- Job: forms the front half of the pod's top on a removable drone wing, and passes the pod's pull into the wing's beams.
- Datum: wing leading edge on the centre plane; x forward, z up.
- Wing: 230 mm chord, 12% thick, set at 3°, running through the part.
- Pod opening: from x = 110 back to the rear fairing at x = −66; seam at z = −21. The pod is about 150 mm wide there, its crown 21 to 24 mm above the datum.
- Beams: two, 3 mm thick, at y = ±32, ending at x = 50 between z = −7 and +3.
- Latches: one each side at x = 42, each pulling down with 160 N at 3.5 g. Their keepers lie in the latches' plane, which crosses the seam at y = ±75 and leans in by 18°, and need two screws 6.4 mm apart, 10.5 mm up the slope from the seam (10.0 mm in height).
- Location: pod posts at x = 42, y = ±68, with a 5.3 mm hole on the left and a 5.3 × 6.5 slot on the right.
- Airspeed sensor: 18 mm high, 22 wide and 8 deep, glued inside on the centre plane, ahead of the wing, between z = −7 and +11. Its 2 mm lead comes forward under the wing at z = −17.5.
- Sun and dust; 120 a year.

160 N on each side has to reach the beams without bending a thin shell. A 4 mm bulkhead therefore stands directly between the two keeper pads, and its windows sit on the beam tips. The rest is a 1.2 mm skin that follows the pod.

PA12 sintered from powder suits the closed shape, with its wing-shaped tunnel, inner walls and pegs. A mould for it would need several slides, too much for 120 a year.

- The tunnel clears the wing by 0.15 mm for glue, and two 2 mm ribs widen the bond.
- A fillet, up to about 7 mm high and 16 mm wide, blends pod into wing.
- Two 5 mm pegs, 8 mm long with tapered ends, find the hole and the slot as the wing comes down.
- The keeper pads are flat, with 1.7 mm pilot holes for tapping screws.
- The lower edge stays 0.3 mm above the seam, so the shells do not foul it.

CAD program (CadQuery, mm):

```python
"""Front fairing. x and y are the brief's; z = 0 lies 247 mm below its datum, the wing's leading edge."""

import math
import cadquery as cq

BOND = 0.1  # glue line
PRINT_WALL = 1.2
CHORD = 230
WING_Z = 247  # leading edge
INCIDENCE = 3
WING_FOIL = (0.12, 0.03)  # thickness and camber
EDGE = 0.64  # half the trailing edge
BEAM_Y = 32
BEAM = 3
BEAM_TIP = (240, 250)  # bottom, top
ROOT_BLEND = (7, 16)  # fillet of wing and pod: height on the pod, width on the wing
NOSE_X = 426
POD_TIP = -692
THRUST_Z = 194
POD_ROWS = [(NOSE_X, 0, 163, 0), (414, 24, 163, 23), (390, 41, 165, 40), (346, 58, 169, 56), (288, 70, 174, 68), (220, 78, 179, 78), (140, 82, 184, 82), (60, 81, 189, 81), (0, 79, 191, 80), (-100, 75, 192, 75),
            (-190, 70, 191, 69), (-310, 63, 187, 62), (-450, 52, 184, 52), (-530, 43, 184, 44), (-590, 34, 188, 35), (-640, 28, 193, 28), (POD_TIP, 25, THRUST_Z, 25)]
POD_FULL = 2.2
SEAM_Z, FAIRING_FRONT, FAIRING_SPLIT = 226, 110, -66
LATCH_X = 42
LATCH_PAD, KEEPER_LONG = 15, 15
KEEPER_SCREWS = [(10.5, -3.2), (10.5, 3.2)]
PEG_D, PEG_LENGTH, PEG_IN = 5, 8, 7.5
BULKHEAD = 4  # between two keepers
NOTCH_RADIUS = 3.2
TILT = math.radians(INCIDENCE)
WING = cq.Plane((0, 0, WING_Z), (math.cos(TILT), 0, math.sin(TILT)), (0, -1, 0))  # plane of the wing's section


def both_sides(body):
    return body.union(body.mirror("XZ"))


def block(x0, x1, y0, y1, z0, z1):
    return cq.Workplane("XY", origin=(x0, y0, z0)).box(x1 - x0, y1 - y0, z1 - z0, centered=False)


def blend(rows, u):
    """The row at u, on curves that pass through the given rows and never overshoot them."""
    steps = [b[0] - a[0] for a, b in zip(rows, rows[1:])]
    rates = [[(q - p) / h for p, q in zip(a[1:], b[1:])] for a, b, h in zip(rows, rows[1:], steps)]
    slopes = [rates[0], *([2 * p * q / (p + q) if p * q > 0 else 0 for p, q in zip(a, b)] for a, b in zip(rates, rates[1:])), rates[-1]]
    k = sum(r[0] < u for r in rows[1:-1])
    h, t = steps[k], (u - rows[k][0]) / steps[k]
    return [(1 + 2 * t) * (1 - t) ** 2 * a + t * (1 - t) ** 2 * h * p + t * t * (3 - 2 * t) * b + t * t * (t - 1) * h * q for a, b, p, q in zip(rows[k][1:], rows[k + 1][1:], slopes[k], slopes[k + 1])]


def spread(a, b, count):
    return [a + (b - a) * k / (count - 1) for k in range(count)]


def oval(angle, full):
    """A point of the unit superellipse, at an angle from its top."""
    s, c = math.sin(math.radians(angle)), math.cos(math.radians(angle))
    r = (abs(s) ** full + abs(c) ** full) ** (-1 / full)
    return r * s, r * c


POD_BY_ROOT = [(math.sqrt(NOSE_X - x), *rest) for x, *rest in POD_ROWS]  # even in the root of the distance, for a round nose


def pod_surface(x, angle):
    half, middle, high = blend(POD_BY_ROOT, math.sqrt(NOSE_X - x))
    y, z = oval(angle, POD_FULL)
    return cq.Vector(x, half * y, middle + high * z)


def inside(x, angle, inset):
    """The point of a section across x that lies inset under the pod's surface, and the outward normal there."""
    normal = (pod_surface(x, angle + 0.1) - pod_surface(x, angle - 0.1)).cross(pod_surface(x - 0.02, angle) - pod_surface(x + 0.02, angle)).normalized()
    flat = cq.Vector(0, normal.y, normal.z)
    return pod_surface(x, angle) - flat * (inset / flat.Length**2), normal


def flank(x, inset, start):
    """Half a section across x: the left one from crown to keel, or, from 180, the right one back up."""
    at = lambda angle: inside(x, angle, inset)[0]
    ways = [(at(a + 0.05) - at(a - 0.05)) * 150 for a in (start, start + 180)]
    return cq.Edge.makeSpline([at(a) for a in spread(start, start + 180, 13)], tangents=ways, parameters=list(range(13)), scale=False)


def pod_stations(x0, x1):
    a, b = math.sqrt(NOSE_X - x0), math.sqrt(NOSE_X - x1)
    return [NOSE_X - u * u for u in spread(a, b, max(3, round((a - b) / 0.7) + 1))]


def pod_body(x0, x1, inset=0.0):
    sections = [cq.Wire.assembleEdges([flank(x, inset, start) for start in (0, 180)]) for x in pod_stations(x0, x1)]
    return cq.Workplane(obj=cq.Solid.makeLoft(sections))


def wall_across(x0, x1, z0=50, z1=300):
    return block(x0, x1, -100, 100, z0, z1)


def pod_angle(x, z):
    """The angle from the crown at which the left side is at height z."""
    low, high = 0, 180
    while high - low > 1e-4:
        middle = (low + high) / 2
        low, high = (middle, high) if pod_surface(x, middle).z > z else (low, middle)
    return low


def foil(face, x, inset=0.0):
    """The point at x on the upper (face 1) or lower (-1) side of the wing's four-digit section."""
    thick, camber = WING_FOIL

    def at(t):
        f = t * t
        half = 5 * thick * CHORD * (0.2969 * t - 0.126 * f - 0.3516 * f**2 + 0.2843 * f**3 - 0.1036 * f**4) + EDGE * t
        return cq.Vector(-f * CHORD, camber * CHORD * (1 - ((f - 0.4) / (0.4 if f < 0.4 else 0.6)) ** 2) + face * half, 0)

    t = math.sqrt(-x / CHORD)
    way = (at(t + 1e-4) - at(t - 1e-4)).normalized()
    point = at(t) - cq.Vector(way.y, -way.x, 0) * (face * inset)
    return point.x, point.y


def wing_side(face, inset, rear, count=15):
    """One side of the wing, as far back as x = rear."""
    return [foil(face, -CHORD * t * t, inset) for t in spread(0, math.sqrt(-rear / CHORD), count)]


def wing_latch(x):
    """The place of a latch at the seam, with z outward and x upward."""
    point, normal = inside(x, pod_angle(x, SEAM_Z - 6), 0)
    origin = point + normal * 0.8
    up = cq.Vector(0, 0, 1) - normal * normal.z
    return cq.Plane(origin + up * ((SEAM_Z - origin.z) / up.z), up, normal)


def root_blend():
    """The fillet of wing and pod on the left side, from under the nose over the top to the trailing edge, where it fades."""
    def profile(inset):
        ends = [(-1, -16 * math.sin(u) ** 2) for u in spread(1.4, 0, 8)] + [(1, (2 - CHORD) * math.sin(u) ** 2) for u in spread(0, 1.45, 23)[1:]]
        return [WING.toWorldCoords(foil(face, x, inset)) for face, x in ends]

    def on_side(p, out):
        return cq.Vector(p.x, pod_surface(p.x, pod_angle(p.x, p.z)).y + out, p.z)

    sections = []
    for k, (p, above_it) in enumerate(zip(profile(0), profile(-1))):
        normal, size = above_it - p, (1 - 0.65 * math.exp(-(k / 4.5) ** 2)) * (1 - 0.55 * (p.x / CHORD) ** 4)
        rise = size * ROOT_BLEND[0] * math.tanh((pod_surface(p.x, 0).z - p.z + 1) / 10)
        corner, top = on_side(p, 0), on_side(p + normal * rise, -0.8)
        edge = corner + cq.Vector(0, size * ROOT_BLEND[1], 0)
        back = cq.Vector(p.x, min(corner.y, top.y) - 2, p.z) - normal
        lip = edge + normal * PRINT_WALL
        sections.append(cq.Wire.assembleEdges([
            cq.Edge.makeBezier([top, corner + normal * 1.3, lip]),
            cq.Edge.makeLine(lip, edge - normal),
            cq.Edge.makeLine(edge - normal, back),
            cq.Edge.makeLine(back, top),
        ]))
    return cq.Workplane(obj=cq.Solid.makeLoft(sections))


latch = wing_latch(LATCH_X)
x = latch.origin.x
bottom, top = BEAM_TIP
x0, x1 = FAIRING_SPLIT + BOND, FAIRING_FRONT - 0.3
floor = SEAM_Z + 0.3
ribs = (-12, FAIRING_SPLIT + 2)  # glue ribs round the wing

# shell with ribs and bulkhead
hollow = pod_body(x0 - 1, x1 + 1, PRINT_WALL)
for r in ribs:
    hollow = hollow.cut(wall_across(r, r + 2))
hollow = hollow.cut(wall_across(x - BULKHEAD / 2, x + BULKHEAD / 2))

# room for a cover in the routed opening of the pod
opening = block(x0 - 9, x1, -100, 100, floor, floor + 100).edges("|Y").fillet(NOTCH_RADIUS + 0.2)

fairing = (
    pod_body(x0, x1)
    .union(both_sides(root_blend().intersect(wall_across(x0, x1))))
    .cut(hollow)
    .intersect(opening)
)

# flat seats for the keepers
pad = (
    block(x - LATCH_PAD / 2, x + LATCH_PAD / 2, 20, 100, SEAM_Z - 5, latch.toWorldCoords((KEEPER_LONG, 0)).z)
    .edges("|Y").fillet(3)
    .intersect(cq.Workplane(latch).rect(120, 60).extrude(-12))
    .intersect(block(x - 20, x + 20, 0, 100, SEAM_Z, 300))
)
fairing = fairing.union(both_sides(pad))

# pegs
peg = (
    cq.Workplane("XZ", origin=(x, latch.origin.y - PEG_IN, SEAM_Z))
    .polyline([(0, -PEG_LENGTH), (PEG_D / 2 - 1, -PEG_LENGTH), (PEG_D / 2, 1.5 - PEG_LENGTH), (PEG_D / 2, 1), (0, 1)])
    .close()
    .revolve(360, (0, 0), (0, 1))
)
fairing = fairing.union(both_sides(peg))

# seat of the wing
upper, lower = (wing_side(face, -1.5 * BOND, -CHORD - 0.4) for face in (1, -1))
wing = (
    cq.Workplane(WING)
    .workplane(offset=-100)
    .spline(upper, parameters=list(range(len(upper))))
    .lineTo(*lower[-1])
    .spline(lower[::-1], parameters=list(range(len(lower))))
    .close()
    .extrude(200)
)
fairing = fairing.cut(wing)

# pilot holes for the keepers' screws
pilots = cq.Workplane(latch).workplane(offset=1).pushPoints(KEEPER_SCREWS).circle(1.7 / 2).extrude(-8.5)
fairing = fairing.cut(both_sides(pilots))

# windows for the beams
window = block(x - 10, x + 10, BEAM_Y - BEAM / 2 - 0.25, BEAM_Y + BEAM / 2 + 0.25, bottom - 0.4, top + BOND)
fairing = fairing.cut(both_sides(window))

# ways for the sensor lead and the beams
fairing = fairing.cut(block(x0, 0, -4, 4, SEAM_Z, 233))
fairing = fairing.cut(both_sides(block(ribs[0] - 1, ribs[0] + 3, BEAM_Y - BEAM, BEAM_Y + BEAM, 236, 258)))

result = fairing
```
